- Four of these carry the lifter of a disc changer as it moves 44.7 mm up and down: 400,000 a year.
- All distances run outward from the face of the lifter's steel tab. The tab has an M2 thread 1.5 mm deep.
- Two bronze rollers turn on each pin: bore 3.2 mm, outside 4.8 mm, width 1.7 mm.
- The inner roller runs in an upright slot of a 1 mm chassis wall, 0.8 to 1.8 mm out.
- The outer roller runs in a stepped slot of a 1 mm slider, 2.4 to 3.4 mm out. Both slots are 5 mm wide.
- The rollers must stay on and turn freely.
- If the drive jams on one pin, the slider pushes it sideways with 18 N and, on its shallowest ramp of 45°, up or down with 18 N too. The chassis slot takes the sideways push.
- Greased, with road vibration, at -30 to 80 °C.

The pin is a bearing and a screw in one, so it is a shoulder screw. At this number it is cold headed from 23MnB4 steel and its M2 thread is rolled; hardening gives the rollers a lasting track.

The shoulder is 3 mm across, 0.2 mm under the bore, and 3.7 mm long. Two rollers take 3.4 mm of that and keep 0.3 mm of end play. It seats on the tab, so tightening can't pinch them. The 6 mm head is wider than the rollers and the slots, and holds both on.

The weakest section is the 1.5 mm relief under the shoulder. A jam bends it with 18 x 2.9 = 52 N mm one way and 18 x 1.6 = 29 N mm the other, 60 together. Without counting the shoulder's support, that is 60 / 0.33 = 182 MPa, low for hardened steel.

The shank is 1.8 mm long and reaches through the tab's thread; its first 0.4 mm is the relief, so 1.1 mm of thread engages. Road vibration could unscrew so short a thread and let the rollers off, so it carries a nylon locking patch, put on after hardening. The patch grips in grease too and stands 80 °C. It drags as the pin goes in, so the pin is driven on until its shoulder seats. A slot 0.8 mm wide takes the driver.

The part in OpenSCAD (millimetres):

```openscad
// Lifter pin.

$fn = 96;

AXLE_D = 3;
SHANK = 1.8;
RELIEF = [1.5, 0.4];  // diameter, height
HEAD_D = 6;
HEAD_H = 1.3;
SLOT_W = 0.8;
SLOT_DEPTH = 0.6;

length = 3.7;

r = AXLE_D / 2;
head = HEAD_D / 2;
top = length + HEAD_H;

eps = 0.01;

module screw() {
    rotate_extrude()
        polygon([
            [0, -SHANK],
            [1, -SHANK],  // M2 thread, with a nylon locking patch
            [1, -RELIEF[1]],
            [RELIEF[0] / 2, -RELIEF[1]],
            [RELIEF[0] / 2, 0],
            [r, 0],
            [r, length],
            [head, length],
            [head, top - 0.3],
            [head - 0.3, top],
            [0, top],
        ]);
}

module slot() {
    translate([-HEAD_D, -SLOT_W / 2, top - SLOT_DEPTH])
        cube([2 * HEAD_D, SLOT_W, SLOT_DEPTH + eps]);
}

difference() {
    screw();
    slot();
}
```
